Air at up to 1 MPa drives this piston along a 100 mm bore, and it pushes a steel rack that butts against its back. From the bore's axis, the rack is held by two M10 x 45 screws 20 mm apart and located by two 6 mm dowels 46 mm apart, standing 8 mm out of the rack, all on a line 34 mm off the axis; 12 x 2 O-rings seal the screws. It carries a lip seal 100 x 88 x 7, a magnet ring 98 x 90 x 5 for outside switches and a wear ring 99.75 mm across, 12 wide and 1.5 thick, which takes 3.2 kN sideways and needs the grease behind the seal. At the end of travel its face strikes a ring of 90.6 mm bore with 6 mm of depth inside it; 6,000 are made a year.

Three rings in a row set the thickness. From the pressure face come a 4 mm land, the magnet, the seal and the wear ring, with 1.3 mm lands between them and a 1.5 mm land at the back: 33 mm in all. The wear ring is last, on the greased side. The piston is turned from 6061-T6 bar, which is light and leaves the magnet's field alone, then drilled and reamed.

The body is 99 mm across, so the wear ring stands 0.375 mm proud and keeps the metal off the bore until it has worn by about that much. The front land strikes the stop. Under 7.85 kN of air the bending stress beside the magnet's groove is about 20 MPa; impact comes on top.

The M10 heads sink 6 mm and stand 4 mm proud, inside the stop ring's 6 mm. Sinking them fully would cut towards the seal's groove. Shallow recesses in the back hold the O-rings against the rack. The dowel holes are reamed 6.03 mm, a sliding fit, so the piston can be drawn off to change its seal.

CAD program (build123d, mm):

```python
"""Piston. The pressure face on z = 0; the rack butts on its back, toward +y."""

from math import radians, tan
from build123d import *

BORE = 100
DRILL_POINT = 118
BREAK = 0.5  # lead-in chamfers
CORD = 2
TIE_OFFSET = 34
TIE_PITCH = 20
DOWEL_DIA = 6
DOWEL_PITCH = 46
DOWEL_FREE = DOWEL_DIA + 0.03
DOWEL_CORE = 5.8
DOWEL_REAM, DOWEL_DRILL = 9, 10
GUIDE_DIA = BORE - 0.25  # over the wear ring, and over the plastic sliders on the rack's back too, so that they touch the bore together
PISTON_DIA, PISTON_THICK = BORE - 1, 33
MAGNET_AT = 4
MAGNET_BORE = 90
MAGNET_WIDTH = 5
MAGNET_GROOVE = MAGNET_WIDTH + 0.2
SEAL_AT = 10.5
SEAL_BORE = 88
SEAL_GROOVE = 7.5
WEAR_AT = 19.3
WEAR_THICK = 1.5
WEAR_WIDTH = 12
WEAR_BORE, WEAR_GROOVE = GUIDE_DIA - 2 * WEAR_THICK, WEAR_WIDTH + 0.2
TIE_HOLE, TIE_SINK_DIA, TIE_SINK = 10.5, 17, 6  # the heads stand 4 proud, inside the stop ring
TIE_RING_BORE, TIE_RING_SINK = 12, 1.5  # O-rings 12 x 2 under the rack's end
PISTON_GROOVES = {"magnet": (MAGNET_AT, MAGNET_BORE, MAGNET_GROOVE), "seal": (SEAL_AT, SEAL_BORE, SEAL_GROOVE), "wear ring": (WEAR_AT, WEAR_BORE, WEAR_GROOVE)}
UP = (Align.CENTER, Align.CENTER, Align.MIN)
DOWN = (Align.CENTER, Align.CENTER, Align.MAX)
TIES = [(s * TIE_PITCH / 2, TIE_OFFSET) for s in (-1, 1)]
DOWELS = [(s * DOWEL_PITCH / 2, TIE_OFFSET) for s in (-1, 1)]


def point_length(dia, angle=DRILL_POINT):
    return dia / 2 / tan(radians(angle / 2))


def turned(profile):
    """The solid that the (radius, z) outline sweeps about z."""
    with BuildPart(mode=Mode.PRIVATE) as solid:
        with BuildSketch(Plane.XZ):
            Polygon(*profile, align=None)
        revolve(axis=Axis.Z)
    return solid.part


def dowel_hole(dia):
    """A blind reamed hole below z = 0, with its lead-in and the drill's point."""
    r, c = dia / 2, DOWEL_CORE / 2
    return turned([(0, 0), (r + BREAK, 0), (r, -BREAK), (r, -DOWEL_REAM), (c, -DOWEL_REAM), (c, -DOWEL_DRILL), (0, -DOWEL_DRILL - point_length(DOWEL_CORE))])


with BuildPart() as piston:
    Cylinder(PISTON_DIA / 2, PISTON_THICK, align=UP)
    chamfer(piston.edges().filter_by(GeomType.CIRCLE), BREAK)
    with BuildSketch(Plane.XZ):
        for at, bore, width in PISTON_GROOVES.values():
            with Locations((bore / 2, at)):
                Rectangle(BORE - bore, width, align=Align.MIN)
    revolve(axis=Axis.Z, mode=Mode.SUBTRACT)
    with Locations(*TIES), Locations(Rot(180, 0, 0)):
        CounterBoreHole(TIE_HOLE / 2, TIE_SINK_DIA / 2, TIE_SINK)
    with Locations(Plane.XY.offset(PISTON_THICK)):
        with Locations(*TIES):
            Cylinder(TIE_RING_BORE / 2 + CORD, TIE_RING_SINK, align=DOWN, mode=Mode.SUBTRACT)
        with Locations(*DOWELS):
            add(dowel_hole(DOWEL_FREE), mode=Mode.SUBTRACT)

result = piston.part
```
